A hand lever sets the rate of a spreader, and this part guides it and locks it in seven positions, 3.4° apart. It stands on the outer face of the right side plate. The plate's rear edge there follows an arc of 320 mm radius, centred 25 mm ahead of the lever's pivot and 42 mm below it.

The lever swings from 10° behind upright to 21° ahead. It is 32 mm wide and 5 mm thick, with its inner face 20.6 mm from the plate. A 5 mm round rib along the middle of its outer face, 18 mm ahead of the pivot line, does the locking. The lever springs outward, and at the rib it would stand 3.6 mm further out if nothing held it; the hand presses it 4 mm inward to free it. At the rear end of the swing it should rest slack.

Expect 120 N along the arc from the mechanism, and 190 N from the hand at the ends of travel. It is exposed to salt and grit. Make 200 a year.

The plate's edge fixes the curve, so I roll a 5 mm S235 strip to 315 mm inside radius and its top ends flush with the edge. It is cut flat by laser with all its openings, then rolled, welded on and powder coated.

The slot runs from 15 to 26.6 mm off the plate. That leaves the lever 5.6 mm of inward travel: enough for the 4 mm it needs, and then the inner edge stops it from being overbent. The slot's ends stop the swing. The narrower bridge, at the front, is about 7 mm wide; 190 N across the 11.6 mm slot stresses it by less than 15 MPa.

Seven notches, 6 mm wide and 4 mm deep, open from the slot's outer edge. They are about 17 mm apart, so over 10 mm of metal stands between them. At the rear a window 9 mm deeper takes the lever's whole width, so that it rests slack, and its sloping front side leads the lever back into the slot. A window for the rib alone would leave the lever's rear 10 mm behind it, to meet the slot's outer edge after 1 mm, 2.6 mm short of its free place. So the window's full depth runs 0.5 to 1 mm past the slot's rear end, where the lever's edge can't catch on it. The depth suits the rib, which reaches 7.6 mm past the slot's edge when the lever is free. The free lever still meets the slot's rear end with 2.4 mm of its thickness, which 190 N presses with 16 MPa. Over 11 mm of metal is left outside the window.

The part in FreeCAD (millimetres):

```python
"""Quadrant.

x runs outward from the side plate's outer face, y forward and z up from the arc's centre.
PIVOT, QUADRANT, OUTSIDE and the lever's x values are places on the whole spreader, whose x starts at mid width.
"""

from math import asin, cos, degrees, radians, sin

import FreeCAD as App
import Part
from FreeCAD import Vector


def way(angle):
    return Vector(cos(radians(angle)), sin(radians(angle)), 0)


SHEET = 3
PLATE = 5
WIDTH = 1016
OUTSIDE = WIDTH / 2 + SHEET
PIVOT = Vector(121, 95, 0)
BASE_X = 543
LEVER_WIDTH, RIB_Y = 32, 18
LEVER_RADIUS = 8
CRANK_FROM = 104  # height of the lever's lower bend above the pivot
CRANK_TO = 207
CRANK = 9
LEVER_X = BASE_X + PLATE
LEVER_FACE = LEVER_X + PLATE - (CRANK_TO - CRANK_FROM) * sin(radians(CRANK)) - (2 * LEVER_RADIUS + PLATE) * (1 - cos(radians(CRANK)))
RIB = 5
QUADRANT, QUADRANT_R, QUADRANT_WIDTH, QUADRANT_CORNER, QUADRANT_ENDS = Vector(146, 53, 0), 315, 47, 8, (-17, 21.5)  # angles forward of upright
SWING, NOTCHES, NOTCH_STEP, NOTCH, NOTCH_DEPTH = (-10, 21), 7, 3.4, 6, 4
SLOT_FROM, NOTCH_FLOOR = 15, LEVER_FACE + RIB - OUTSIDE  # from the side plate; the slot's inner edge keeps the lever from being overbent
SLOT_TO = NOTCH_FLOOR - NOTCH_DEPTH
WINDOW_AT, WINDOW = -7.5, ((0, -30), (9, -30), (9, -10), (0, 21))  # where the lever lies slack; it runs just past the slot's rear end

ORIGIN, X_AXIS = Vector(0, 0, 0), Vector(1, 0, 0)


def on_quadrant(swing, y, height):
    """The quadrant's angle at which a line of the swung lever crosses it."""
    return swing + degrees(asin(((PIVOT - QUADRANT).dot(way(-swing)) + y) / (QUADRANT_R + height)))


def slot_ends():
    return [pick(on_quadrant(swing, RIB_Y + side * LEVER_WIDTH / 2, h) for h in (0, PLATE)) for pick, swing, side in zip((min, max), SWING, (-1, 1))]


def quadrant_cuts():
    """Each notch and the slack window, with its angle; x counts from the side plate."""
    bottom = QUADRANT_R - 2 * PLATE
    through = Vector(0, 0, 4 * PLATE)

    mouth, bend, r = NOTCH_FLOOR - NOTCH, NOTCH_FLOOR - NOTCH / 2, NOTCH / 2
    sides = Part.makePolygon([Vector(x, y, bottom) for x, y in ((bend, r), (mouth, r), (mouth, -r), (bend, -r))])
    floor = Part.Arc(Vector(bend, -r, bottom), Vector(NOTCH_FLOOR, 0, bottom), Vector(bend, r, bottom)).toShape()
    notch = Part.Face(Part.Wire(sides.Edges + [floor])).extrude(through)

    corners = [Vector(SLOT_TO + x, y, bottom) for x, y in WINDOW]
    window = Part.Face(Part.makePolygon(corners + corners[:1])).extrude(through)
    return [(WINDOW_AT, window)] + [(on_quadrant(k * NOTCH_STEP, RIB_Y, PLATE / 2), notch) for k in range(NOTCHES)]


def sector(x0, x1, rear, front):
    """A curved plate about the x axis, between two angles forward of upright."""
    section = Part.makePlane(x1 - x0, PLATE, Vector(x0, QUADRANT_R, 0))
    return section.revolve(ORIGIN, X_AXIS, front - rear).rotated(ORIGIN, X_AXIS, 90 - front)


quadrant = sector(0, QUADRANT_WIDTH, *QUADRANT_ENDS)
corner_edges = [
    e for e in quadrant.Edges
    if isinstance(e.Curve, Part.Line) and all(abs(v.X - QUADRANT_WIDTH) < 1e-4 for v in e.Vertexes)
]
quadrant = quadrant.makeFillet(QUADRANT_CORNER, corner_edges)
quadrant = quadrant.cut(sector(SLOT_FROM, SLOT_TO, *slot_ends()))
for angle, cut in quadrant_cuts():
    quadrant = quadrant.cut(cut.rotated(ORIGIN, X_AXIS, -angle))

result = quadrant.removeSplitter()
Part.show(result)
```
